Grippers are screwed to the end of a robot by way of this part, and are changed often. Datum: the front face of the gear unit's output; distances forward.

- Output: 76 mm diameter, standing 4 mm proud, with M4 threads every 30° on a 57 mm circle, 8 mm deep.
- Inside the output turns the gear unit's hollow input, 35 mm diameter, at motor speed. It ends at +1 mm and must not be touched.
- A plugged hole on the axis is needed for grease.
- Behind it lie parts of 115 mm diameter that must be shielded from dust and splash. The fixed wrist face is at −38 mm.
- Gripper side: six M6 on a 98 mm circle, from 30°, every 60°; two 6 mm pins on the same circle at 60° and 240°; a 31.5 mm spigot up to 4 mm long.
- The gripper's face should lie no more than 20 mm ahead.
- Load: 20 kg, 66 N m peak about the axis.
- The zero position must be visible, against a mark on top of the fixed wrist, at 90°.
- 500 a year.

Frequent gripper changes wear threads and pin holes, so the flange is C45 rather than aluminium, though it weighs about 1.8 kg.

It is a cup, 122 mm across. The bottom carries the load: the gripper's face lies 16 mm ahead, and a 3 mm deep recess of 76 mm centres it on the output. Within that, a relief of 38 mm, 2 mm deep, clears the input by 1 mm. The skirt runs back to −37 mm, leaving a 1 mm gap to the fixed wrist, and clears the parts inside by 0.75 mm.

Six M4 screws with sunk heads hold it. At 5 kN each, friction gives 6 × 5,000 × 0.12 × 0.0285 ≈ 100 N m, above the 66 N m peak. The M6 threads are 10 mm deep and the pin holes 8 mm, all blind, so no dirt passes inward. They are made in one set-up for true position. The spigot's recess is 5 mm deep, with a plugged hole under its floor. A fine tick on the rim marks zero. The part is turned and blackened.

The model, in OpenSCAD:

```openscad
// Tool flange.

$fn = 96;
eps = 0.01;

CLEAR = 4.5;   // clearance hole for M4
SINK = 8;      // counterbore for M4
DRILL_POINT = 140;
LEAD_IN = 0.5;
REAM_STOCK = 0.2;
REAM_RUN_OUT = 1.5;

// Strain wave unit
RIM = 115;
OUTPUT = 76;
OUTPUT_CIRCLE = 57;
SHAFT = 35;
OUTPUT_PILOT = 3;

FLANGE_D = 122;
FLANGE_LONG = 53;
FLANGE_THICK = 16;
FLANGE_RECESS = [31.5, 5];  // diameter, depth
TOOL_CIRCLE = 98;
PLUG_SINK = [16, 3.5];      // diameter, depth
PLUG_D = 10;

// Flange screws, M4
SCREW_GRIP = 10.5;
SCREW_SINK = 6;  // depth of the counterbores

// Tool threads, M6
THREAD_D = 6;
THREAD_CORE = 5;
THREAD_DEPTH = 10;
THREAD_DRILLED = 12;

// Tool dowels
DOWEL_D = 6;
DOWEL_DEPTH = 8;

bottom = FLANGE_THICK - FLANGE_LONG;
recess_floor = FLANGE_THICK - FLANGE_RECESS[1];
plug_seat = recess_floor - PLUG_SINK[1];  // the plug's head lies under the floor of the recess

// The round body, with its square outer corners chamfered.
module body() {
    r = FLANGE_D / 2;
    skirt = RIM / 2 + 0.75;
    pilot = OUTPUT / 2;
    shaft = SHAFT / 2 + 1.5;
    recess = FLANGE_RECESS[0] / 2;

    rotate_extrude($fn = 360)
        polygon([
            [r - LEAD_IN, bottom],
            [r, bottom + LEAD_IN],
            [r, FLANGE_THICK - 2.5],
            [r - 2.5, FLANGE_THICK],
            [recess + LEAD_IN, FLANGE_THICK],
            [recess, FLANGE_THICK - LEAD_IN],
            [recess, recess_floor],
            [PLUG_SINK[0] / 2, recess_floor],
            [PLUG_SINK[0] / 2, plug_seat],
            [PLUG_D / 2, plug_seat],
            [PLUG_D / 2, 2],
            [shaft, 2],
            [shaft, LEAD_IN],
            [shaft + LEAD_IN, 0],
            [pilot, 0],
            [pilot, -OUTPUT_PILOT + LEAD_IN],
            [pilot + LEAD_IN, -OUTPUT_PILOT],
            [skirt, -OUTPUT_PILOT],
            [skirt, bottom + LEAD_IN],
            [skirt + LEAD_IN, bottom]
        ]);
}

// A blind tapped or reamed hole with its drilled end, down from z = 0.
module blind_hole(d, core, depth, drilled) {
    point = drilled + core / 2 / tan(DRILL_POINT / 2);
    rotate_extrude()
        polygon([
            [0, -point],
            [core / 2, -drilled],
            [core / 2, -depth],
            [d / 2, -depth],
            [d / 2, eps],
            [0, eps]
        ]);
}

// A clearance hole with its counterbore.
module clear_hole() {
    translate([0, 0, -eps])
        cylinder(d = CLEAR, h = SCREW_GRIP + 2 * eps);
    translate([0, 0, SCREW_GRIP])
        cylinder(d = SINK, h = SCREW_SINK);
}

module zero_tick() {
    corner = 0.39;
    translate([0, FLANGE_D / 2 - 0.4, bottom + 6])
        rotate([-90, 0, 0])
            linear_extrude(0.5)
                offset(r = corner)
                    square([0.8 - 2 * corner, 10 - 2 * corner], center = true);
}

difference() {
    body();

    // Flange screws
    for (side = [0, 180], angle = [-30, 0, 30])
        rotate([0, 0, side + angle])
            translate([OUTPUT_CIRCLE / 2, 0, 0])
                clear_hole();

    // Tool threads
    for (k = [0:5])
        rotate([0, 0, 30 + 60 * k])
            translate([TOOL_CIRCLE / 2, 0, FLANGE_THICK])
                blind_hole(THREAD_D, THREAD_CORE, THREAD_DEPTH, THREAD_DRILLED);

    zero_tick();

    // Tool dowels
    for (angle = [60, 240])
        rotate([0, 0, angle])
            translate([TOOL_CIRCLE / 2, 0, FLANGE_THICK])
                blind_hole(DOWEL_D, DOWEL_D - REAM_STOCK, DOWEL_DEPTH, DOWEL_DEPTH + REAM_RUN_OUT);
}
```
